- Closes each end of a driverless carrier's welded chassis and backs its bumper. One shape serves front and rear.
- Datum: floor and vehicle centre line.
- Above: a deck, underside at 195 mm. Behind: two 6 mm lengthwise webs at ±225 mm, from 50 to 195 mm high.
- In front: a 2 mm skirt, flat over 830 mm, then a bumper channel with a 3 mm wall. M5 bumper screws sit at 0, ±120, ±240 and ±360 mm, 66 mm high. The bumper's 4 mm lead passes at −300 mm, same height, in a bush for a 10 mm hole.
- At the front a safety scanner looks out 137 mm above the floor, through a skirt slot 430 × 36 mm.
- Load: bumper knocks, passed to webs and deck.
- Dusty body shop.
- 100 a year.

The plate has to hold the bumper screws and weld to webs and deck, so I choose 6 mm S235. It gives an M5 screw a full 6 mm of thread, with no nuts to reach behind the skirt. It is laser cut, 830 × 145 mm: as wide as the skirt's flat part, and as high as the webs.

The scanner's window is 430 × 46 mm. That is 5 mm taller than the skirt's slot above and below, so the skirt and not this plate limits the view. The window ends 7 mm short of the webs' faces, which leaves the web joints whole. Two 110 × 60 mm slots lie further out, at ±320 mm. Seven tapped holes and the 10 mm lead hole sit 16 mm above the lower edge. Using the same plate at the rear, where the window is idle, saves a second part.

The part in build123d (millimetres):

```python
"""End plate, drawn flat: x runs across from the vehicle's centre line, y is the height above the floor, and the skirt's side is on top."""

from build123d import *

WIDTH = 1030
CORNER = 100
LOW_SLOT, LOW_SCAN_Z = (430, 36), 137  # in the front skirt; a person who lies on the floor is 200 high in ISO 3691-4
BUMPER_Z = 66
BUMPER_SCREW_YS = [120 * k for k in range(-3, 4)]
EDGE_LEAD_Y, LEAD_HOLE = -300, 10
WEB_T = 6
FLOOR_TOP = 50
DECK_UNDER = 195
WEB_HOLE = (110, 60)


def holes(diameter, places, depth=None):
    with Locations(*places):
        Hole(diameter / 2, depth)


WEB_H = DECK_UNDER - FLOOR_TOP
BUMPER_THREADS = [(y, BUMPER_Z) for y in BUMPER_SCREW_YS]

with BuildPart() as plate:
    with BuildSketch():
        with Locations((0, FLOOR_TOP + WEB_H / 2)):
            Rectangle(WIDTH - 2 * CORNER, WEB_H)
        with Locations((0, LOW_SCAN_Z)):
            RectangleRounded(LOW_SLOT[0], LOW_SLOT[1] + 10, 5, mode=Mode.SUBTRACT)
            with GridLocations(640, 0, 2, 1):
                SlotOverall(*WEB_HOLE, mode=Mode.SUBTRACT)
    extrude(amount=WEB_T)
    holes(5, BUMPER_THREADS)
    holes(LEAD_HOLE, [(EDGE_LEAD_Y, BUMPER_Z)])

result = plate.part
```
